Steering horn for a micro servo in 1/24 scale hire cars, packed loose with each servo: 5,000 a year.

It fits a 25-tooth spline, 4.9 mm over the teeth and 4.25 mm at their roots, which stands 3.2 mm above the servo's case. An M2.5 screw in the shaft's end holds it down. The horn must not rub on the case.

Steering links attach with M2 ball studs. The normal arm is 10 mm from the shaft's axis; track staff also want one shorter and one longer choice, about 3 mm either way. The shaft can give 0.16 N·m, and drivers hit kerbs, so the teeth must not strip. The horn comes off and on often.

A plastic horn would be cheaper, but its fine teeth strip in a crash and wear with each refit. I mill this one from 6061-T6 and anodise it.

The arm is 2 mm thick, with 2 mm holes for the studs at 7, 10 and 13 mm. At the outer hole 0.16 N·m is 12 N, which bends the arm by the inner hole to less than 10 MPa.

The hub is 7.5 mm across and 3.8 mm high. Its socket is 2.8 mm deep, so on a 3.2 mm spline the horn stops 0.4 mm above the case, and 1 mm of metal is left under the screw's head. The spline is broached with 0.05 mm of play at the tips and roots of the teeth, which leaves about 0.02 mm on each flank. A broach can't cut to the bottom of a blind socket, so a 5.3 mm undercut, 0.7 mm wide, is turned there first to give it run-out and room for chips. A cone at the mouth helps the horn find the teeth.

CAD program (CadQuery, mm):

```python
"""Horn, drawn upside down: z = 0 is the face under the screw's head, and the socket opens upward, on the side that faces the case."""

import math
import cadquery as cq

rim_chamfer = 0.25
edge_break = 0.1
spline_teeth = 25
spline_d = 4.9
spline_root_d = 4.25
spline_land = 0.16
spline_gap = 0.1
horn_hub_d, horn_h, horn_socket, horn_arm_t, horn_tip_d, horn_screw_hole_d = 7.5, 3.8, 2.8, 2, 4.4, 2.7
horn_undercut_d, horn_undercut_w = 5.3, 0.7  # the broach runs out here, and its chips fall free
horn_holes, horn_hole_d, spline_play = (7, 10, 13), 2, 0.05


def polar(r, degrees, x=0, y=0):
    return x + r * math.cos(math.radians(degrees)), y + r * math.sin(math.radians(degrees))


def spline_points(play=0):
    step = 360 / spline_teeth
    land, gap = math.degrees(spline_land / spline_d), math.degrees(spline_gap / spline_root_d)
    tooth = [(spline_root_d, gap - step / 2), (spline_d, -land), (spline_d, land), (spline_root_d, step / 2 - gap)]
    return [polar(d / 2 + play, k * step + a) for k in range(spline_teeth) for d, a in tooth]


def horn_outline():
    angle = math.degrees(math.acos((horn_hub_d - horn_tip_d) / 2 / horn_holes[-1]))
    hub = [polar(horn_hub_d / 2, a) for a in (angle, 180, -angle)]
    tip = [polar(horn_tip_d / 2, a, horn_holes[-1]) for a in (-angle, 0, angle)]
    return (
        cq.Workplane("XY")
        .moveTo(*hub[0])
        .threePointArc(hub[1], hub[2])
        .lineTo(*tip[0])
        .threePointArc(tip[1], tip[2])
        .close()
    )


hub = cq.Workplane("XY").circle(horn_hub_d / 2).extrude(horn_h)
undercut = (
    cq.Workplane("XY", origin=(0, 0, horn_h - horn_socket))
    .circle(horn_undercut_d / 2)
    .extrude(horn_undercut_w)
)
lead_in_h = (spline_d - spline_root_d) / 2 + edge_break
lead_in = cq.Workplane(
    obj=cq.Solid.makeCone(
        spline_root_d / 2, spline_d / 2 + edge_break, lead_in_h, pnt=cq.Vector(0, 0, horn_h - lead_in_h)
    )
)

result = (
    horn_outline()
    .extrude(horn_arm_t)
    .union(hub)
    .faces("<Z or >Z")
    .edges()
    .chamfer(rim_chamfer)
    .faces(">Z")
    .workplane(origin=(0, 0, 0))
    .hole(horn_screw_hole_d)
    .pushPoints([(x, 0) for x in horn_holes])
    .hole(horn_hole_d)
    .polyline(spline_points(spline_play))
    .close()
    .cutBlind(-horn_socket)
    .cut(undercut)
    .cut(lead_in)
)
```
